This plate closes the chassis of a tote-carrying robot and bears its turning upper part: 650 N, with a tilting moment of 60 Nm. It rests on four 20 mm pillars with M8 threads at (±138, ±68) mm from the turning axis. On it sits a slewing bearing of 120 mm outside diameter, held by eight M5 screws on a 105 mm circle; the inner ring, up to 84.5 mm across, must turn freely. A reducer hangs below with its shaft 100 mm ahead of the axis, a 26 mm spigot and four M4 threads on a 50 mm circle. Its pinion drives a module 2 gear on the bearing, so that distance must hold. Covers are screwed down with M4 at (±208, ±112), (±150, ±183) and (±50, ±231); outboard of each screw an 8 mm wide rib dips below the top face. Hands must reach boards and plugs underneath, around (±98, ±132). The plate also carries a fence round the gears, by four M4 screws on a 184 mm circle; on its underside a slip ring's bridge at (±68, 0) and two rubber buffers at (±184, 0), all by M4; and at (0, -180), ahead being -y, a switch on two M3 screws, whose lead needs a 16 mm hole at (27, -180). The covers, two moulded shells, form a drum of 253 mm inside radius with a flat on each side, 229 mm from the axis; they lean in toward the top, which leaves 249 and 225 mm at this plate's top face. One per robot, 1,000 a year.

Gear mesh is the exacting demand; the rest is a plate with holes. I laser-cut it from 7.94 mm 6061-T6, then mill two features in one set-up: a recess of 120.04 mm, 1.5 mm deep, for the bearing, and the 26 mm pilot for the reducer. Their distance then depends on the machine and not on two clampings. Both stay masked when the plate is powder-coated.

A 91 mm hole inside the recess clears the inner ring by 3.25 mm all round and leaves the outer ring a seat from 91 to 120 mm. Under the recess 6.4 mm of metal remains for the M5 threads.

The reducer's screws are countersunk, so that nothing stands up under the gears. Four openings of 88 × 70 mm let a hand through, with threads around them for lids. At the rim, slots 12 mm wide or more clear the covers' ribs.

CAD program (build123d, mm):

```python
"""Top plate. The slewing bearing's recess and the reducer's pilot fix the centres of the gears."""

import math
from collections import namedtuple
from functools import cache
from build123d import *

HIGH = (Align.CENTER, Align.CENTER, Align.MAX)
SIDES = (1, -1)
UP = (0, 0, 1)
DOWN = (0, 0, -1)


def sin(degrees):
    return math.sin(math.radians(degrees))


def cos(degrees):
    return math.cos(math.radians(degrees))


def tan(degrees):
    return math.tan(math.radians(degrees))


def both(*points):
    """Each point and its mirror image across x = 0."""
    return [(side * x, *rest) for x, *rest in points for side in SIDES]


def corners(x, y, centre=(0, 0)):
    return [(centre[0] + i * x, centre[1] + j * y) for j in SIDES for i in SIDES]


def circle(diameter, count, start=0, centre=(0, 0)):
    turns = [start + 360 * k / count for k in range(count)]
    return [(centre[0] + diameter / 2 * cos(a), centre[1] + diameter / 2 * sin(a)) for a in turns]


PLATE = 7.94
BODY_R, BODY_HALF, BODY_BLEND = 256, 232, 90
DRAFT = 1  # the flats lean in toward the ends to leave the mould
SEAT_W, SHELL_SCREWS = 8, both((208, 112), (150, 183), (50, 231))  # the covers' screws on the +y half; those on the -y half mirror them
RUNNING = 0.04
PILLARS = corners(138, 68)
TOP_GROMMET = (16, 11, 8, 1)
HATCH_X, HATCH_Y, HATCH_W, HATCH_L, HATCH_R, HATCH_LAP = 98, 132, 88, 70, 20, 13
HATCHES = corners(HATCH_X, HATCH_Y)
HATCH_HOLES = [(side * x, side * y) for x, y in (((HATCH_W + HATCH_LAP) / 2, -8), (-18, (HATCH_L + HATCH_LAP) / 2)) for side in SIDES]
HATCH_SCREWS = [point for x, y in HATCH_HOLES for point in corners(HATCH_X + x, HATCH_Y + y)]
CHEEK_X = 180
TAIL_BUFFER_Y = 62
HORN_BUFFER_Y = 0
TAIL_BUFFERS, HORN_BUFFERS = (both((CHEEK_X + PLATE / 2, y)) for y in (TAIL_BUFFER_Y, HORN_BUFFER_Y))
TURRET_SPIGOT = 26
SLEW_OD = 120
SLEW_PITCH = 85
SLEW_SEAT = 1.5
SLEW_OUTER = circle(105, 8, 22.5)
MODULE = 2
GEAR_TEETH = 80
PINION_TEETH = 20
PINION_Y = -MODULE * (GEAR_TEETH + PINION_TEETH) / 2
BRIDGE_SCREWS = both((68, 0))
FENCE_GAP = 3
FENCE_W = 14
ZERO_AT = (0, -180)
ZERO_LEAD_AT = (27, -180)
SWITCH_SCREWS = (10, 19)
THREAD_PITCH = {3: 0.5, 4: 0.7, 5: 0.8, 6: 1, 8: 1.25}
TAP_DRILL = {3: 2.5, 4: 3.3, 5: 4.2, 6: 5, 8: 6.8}
CLEARANCE = {3: 3.4, 3.5: 4, 4: 4.5, 5: 5.5, 6: 6.6, 8: 9}
SUNK_HEAD, DRILL_POINT = 2.24, 0.3  # in diameters
REAMING_STOCK, BORING_STOCK = 0.5, 0.8
Drilling = namedtuple("Drilling", "at along d depth tap tap_depth sink reamed", defaults=(0, 0, 0, False))


def level(points, z):
    return [(x, y, z) for x, y in points]


def drilled(d, points, along, depth):
    return [Drilling(p, along, d, depth) for p in points]


def passing(size, points, along, depth):
    return drilled(CLEARANCE[size], points, along, depth)


def sunk(size, points, along, depth):
    return [h._replace(sink=SUNK_HEAD * size) for h in passing(size, points, along, depth)]


def tapped(size, points, along, depth):
    return [Drilling(p, along, TAP_DRILL[size], depth + 3 * THREAD_PITCH[size], size, depth) for p in points]


def drillings(holes):
    """What drill, tap and countersink take away."""
    cuts = []
    for h in holes:
        r = h.d / 2
        mouth = [(h.tap / 2, 0), (h.tap / 2, h.tap_depth), (r, h.tap_depth)] if h.tap else [(h.sink / 2, 0), (r, h.sink / 2 - r)] if h.sink else [(r, 0)]
        drill = h.d - REAMING_STOCK * h.reamed
        floor = dict.fromkeys([(r, h.depth), (drill / 2, h.depth), (0, h.depth + DRILL_POINT * drill)])
        cuts.append(Plane(h.at, z_dir=h.along) * turned((0, 0), *mouth, *floor))
    return cuts


THROUGH = PLATE + 2


@cache
def turned(*profile):
    """A solid of revolution about z from (radius, z) corners."""
    with BuildPart() as solid:
        with BuildSketch(Plane.XZ):
            Polygon(*profile, align=None)
        revolve(axis=Axis.Z)
    return solid.part


def plate(outline, thickness, holes=()):
    with BuildPart() as part:
        extrude(outline, thickness, dir=UP)
        if holes:
            add(drillings(holes), mode=Mode.SUBTRACT)
    return part.part


def body_plan(inset=0):
    """The base's outline; the flats lean in toward both ends, the shells' draft."""
    half, reach = BODY_HALF - inset, BODY_R + 10
    with BuildSketch() as plan:
        Circle(BODY_R - inset)
        end = half - reach * tan(DRAFT)
        Polygon((half, 0), (end, reach), (-end, reach), (-half, 0), (-end, -reach), (end, -reach), align=None, mode=Mode.INTERSECT)
        fillet([v for v in plan.vertices() if abs(v.Y) > 1], BODY_BLEND - inset)
    return plan.sketch


PINION_SCREWS = circle(50, 4, 45, (0, PINION_Y))
ZERO_SCREWS = [(ZERO_AT[0] - d, ZERO_AT[1]) for d in SWITCH_SCREWS]
FENCE_SCREWS = circle(MODULE * (GEAR_TEETH + 2) + 2 * FENCE_GAP + FENCE_W, 4, 45)
TOP_HOLES = [
    *sunk(8, level(PILLARS, PLATE), DOWN, THROUGH),
    *sunk(4, level(PINION_SCREWS, PLATE), DOWN, THROUGH),
    *tapped(5, level(SLEW_OUTER, PLATE), DOWN, THROUGH),
    *tapped(4, level(FENCE_SCREWS + BRIDGE_SCREWS + HORN_BUFFERS + HATCH_SCREWS + SHELL_SCREWS + [(x, -y) for x, y in SHELL_SCREWS], PLATE), DOWN, THROUGH),
    *tapped(3, level(ZERO_SCREWS, PLATE), DOWN, THROUGH),
]


def top_outline():
    with BuildSketch() as outline:
        add(body_plan(10))
        with Locations(*[(x, end * (y + 56)) for x, y in SHELL_SCREWS for end in SIDES]):  # clear the shells' seats beyond their screws
            RectangleRounded(SEAT_W + 4, 100, 2, mode=Mode.SUBTRACT)
        with Locations(*corners(BODY_HALF, SHELL_SCREWS[0][1] + 56)):
            Rectangle(2 * (BODY_HALF - SHELL_SCREWS[0][0]), 100, mode=Mode.SUBTRACT)
        Circle(SLEW_PITCH / 2 + 3, mode=Mode.SUBTRACT)
        with Locations((0, PINION_Y)):
            Circle((TURRET_SPIGOT - BORING_STOCK) / 2, mode=Mode.SUBTRACT)
        with Locations(ZERO_LEAD_AT):
            Circle(TOP_GROMMET[0] / 2, mode=Mode.SUBTRACT)
        with Locations(*HATCHES):  # hand holes over the boards and the pack's plugs
            RectangleRounded(HATCH_W, HATCH_L, HATCH_R, mode=Mode.SUBTRACT)
    return outline.sketch


SLEW_RECESS = SLEW_OD + RUNNING

with BuildPart() as top:
    add(plate(top_outline(), PLATE, TOP_HOLES))
    with Locations((0, 0, PLATE)):
        Cylinder(SLEW_RECESS / 2, SLEW_SEAT, align=HIGH, mode=Mode.SUBTRACT)
    with Locations((0, PINION_Y)):
        Hole(TURRET_SPIGOT / 2)

result = top.part
```
